We need the outer span of a quadcopter's arm. It joins the folding hinge to the motor housing and hides the wires. All distances are from the aircraft's centre, along the arm.

- Hinge socket: bore 30.25 mm, from 237 (its floor) to 285. The joint is bonded, with an M3 screw from each side at 279.9.
- Motor housing: a clamp collar of 30.15 mm bore, from 560 to 603 (its floor). An M3 screw tip from below at 593 sets the angle.
- Rotor axis at 675. It carries 1.05 kg, gives 75 N up in flight and pulls 82 N down in a hard landing.
- The rotor turns at 38 Hz in hover. Keep the arm's first bending frequency at least a fifth away from that.
- A plug of 15.6 × 8.2 mm must pass through.
- 120 a year, outdoors

The sockets fix the outside at 30 mm, so wall and material are what's left to choose. Drawn 6061 tube, sawn to 366 mm, fills both sockets to their floors. After that it only needs drilling and anodising.

Frequency decides the wall. With 1 mm the stiffness at the rotor is about 34 N/mm, and √(34,000 / 1.05) / 2π = 29 Hz, or about 28 with the tube's own mass. That is a quarter under hover. A 1.5 mm wall would raise it to about 33 Hz, too close.

Strength follows easily. At the mouth of the hinge socket 82 N × 390 mm = 32 N m, and over 639 mm³ that is 50 MPa.

The inner screw holes, 3.1 mm, go through both sides at mid height, where up-and-down bending leaves almost no stress. The single outer hole is in the underside, 10 mm from the end. The 28 mm bore passes the plug.

CAD program (build123d, mm):

```python
"""Arm tube. x runs outward from its inner end, which lies 237 mm from the aircraft's centre; z is up."""

from build123d import *

BUTTON_HEAD = {3: 5.7, 4: 7.6, 5: 9.5, 6: 10.5}  # ISO 7380
ROTOR_R = 675
HINGE_R = 225
SLEEVE_XS = (-23.5, 18)
SLEEVE_TRAVEL = 34
WAY_L = 12
TUBE_SEAT_X = WAY_L
ARM_KEY_X = SLEEVE_XS[1] + SLEEVE_TRAVEL + BUTTON_HEAD[3] / 2  # from the hinge face at 225; two short screws pin the bonded tube, and their heads stop the hinge's sliding lock sleeve
TUBE_D = 30
TUBE_WALL = 1
POD_SEAT_X = -72
POD_KEY_X, POD_KEY_HOLE = -82, 3.1  # from the rotor axis; a screw tip sets the motor housing's angle on the tube
TUBE_L = ROTOR_R + POD_SEAT_X - HINGE_R - TUBE_SEAT_X
DOWN = (0, 0, -1)


def rod(point, way, d, length, mode=Mode.ADD):
    add(Solid.make_cylinder(d / 2, length, Plane(origin=point, z_dir=way)), mode=mode)


def drill(point, way, d, depth):
    rod(point, way, d, depth, Mode.SUBTRACT)


with BuildPart() as part:
    with BuildSketch(Plane.YZ):
        Circle(TUBE_D / 2)
        Circle(TUBE_D / 2 - TUBE_WALL, mode=Mode.SUBTRACT)
    extrude(amount=TUBE_L)
    drill((ARM_KEY_X - TUBE_SEAT_X, -TUBE_D, 0), (0, 1, 0), POD_KEY_HOLE, 2 * TUBE_D)
    drill((TUBE_L + POD_KEY_X - POD_SEAT_X, 0, 0), DOWN, POD_KEY_HOLE, TUBE_D)

result = part.part
```
